- Carries and drives one wheel of a lunar test rover.
- Datum: wheel mid-plane, outboard positive.
- Bearings: two preloaded, 30 bore, with a spacer between, from +1.5 to +24.5. The housing bore is 43 just inboard of them and 48 beyond -1.
- Wheel flange: 18 bore with a 6 mm keyway, from +24.5 to +49. It is pressed against the bearings and closed by a washer and M12 locknut, 17 mm together.
- Torque comes from a floating ring, 25 bore, whose outboard face is at -2, with a notch 8 wide and 5.5 deep.
- A driving sleeve of 22 mm reaches out to +18 on the axis and may run 0.5 off centre.
- Loads: 40 N m torque; 290 N down at the mid-plane and 290 N sideways at 250 radius.
- Sealed from dust, greased. Four a year.

The side load gives 72 N m, and the weight adds 7 N m at the step where the 18 mm seat begins. The keyway, 2 mm further out, weakens it: there bending reaches about 180 MPa and shear 40 MPa. Bar of 42CrMo4, bought hardened to 750 MPa yield, carries it without later heat treatment that would distort the seats.

The inboard end is hollow, 24 mm to a depth of +19, so the driving sleeve stands inside with 1 mm to spare. This saves length that a coupling behind the axle would need. Two dogs, 7.9 wide and 34 across, enter the ring's notch.

A shoulder at +1.5 stops the inner bearing. The seat is 30.01 mm for a light press. One M12 nut then clamps flange, bearings and spacer against that shoulder. The outside is turned in one chucking, so bearing and wheel seats run true to each other.

CAD program (OpenSCAD, mm):

```openscad
// Axle. Hollow at the inner end, where it stands clear round the coupling hub and its two dogs enter the coupling ring.

$fn = 96;
eps = 0.01;

BEARING_D = 30;
BEARING_W = 9;
BEARING_Z = [1.5, 15.5];
CLIP_Z = BEARING_Z[1] + BEARING_W;
FLANGE_END = 49;
FLANGE_BORE = 18;
AXLE_BACK = -1.5;
AXLE_END = 78;
AXLE_BORE = 24;
AXLE_BORE_END = 19;
AXLE_THREAD = 12;
HUB_KEY = [6, 20, 5.5, 36];  // width, length, floor x, middle z
DOG_D = 34;
DOG_W = 8;
DOG_L = 5.5;
DOG_PLAY = 0.1;

AXLE_DOGS = AXLE_BACK - DOG_L;
AXLE_OUTSIDE = [  // radius, z: dogs and shoulder, k5 bearing seat, flange seat, M12
    [DOG_D / 2, AXLE_DOGS],
    [DOG_D / 2, BEARING_Z[0]],
    [BEARING_D / 2 + 0.005, BEARING_Z[0]],
    [BEARING_D / 2 + 0.005, CLIP_Z - 1],
    [BEARING_D / 2 - 0.5, CLIP_Z - 0.5],
    [FLANGE_BORE / 2 - 0.015, CLIP_Z - 0.5],
    [FLANGE_BORE / 2 - 0.015, FLANGE_END - 2.5],
    [FLANGE_BORE / 2 - 0.5, FLANGE_END - 2],
    [AXLE_THREAD / 2, FLANGE_END - 2],
    [AXLE_THREAD / 2, AXLE_END - 1.3],
    [AXLE_THREAD / 2 - 1.3, AXLE_END],
];

bore = AXLE_BORE / 2;

module body() {
    rotate_extrude()
        polygon(concat(
            [[0, AXLE_BORE_END], [bore, AXLE_BORE_END], [bore, AXLE_DOGS]],
            AXLE_OUTSIDE,
            [[0, AXLE_END]]
        ));
}

// Everything beside the two dogs
module dog_gaps() {
    translate([0, 0, AXLE_DOGS - eps])
        linear_extrude(DOG_L + eps)
            difference() {
                circle(DOG_D);
                square([DOG_W - DOG_PLAY, 2 * DOG_D + 1], center = true);
            }
}

module keyway(key) {
    translate([key[2], 0, key[3]])
        rotate([0, 90, 0])
            linear_extrude(key[0])
                hull()
                    for (side = [-1, 1])
                        translate([side * (key[1] - key[0]) / 2, 0])
                            circle(d = key[0]);
}

module axle() {
    difference() {
        body();
        dog_gaps();
        keyway(HUB_KEY);
    }
}

axle();
```
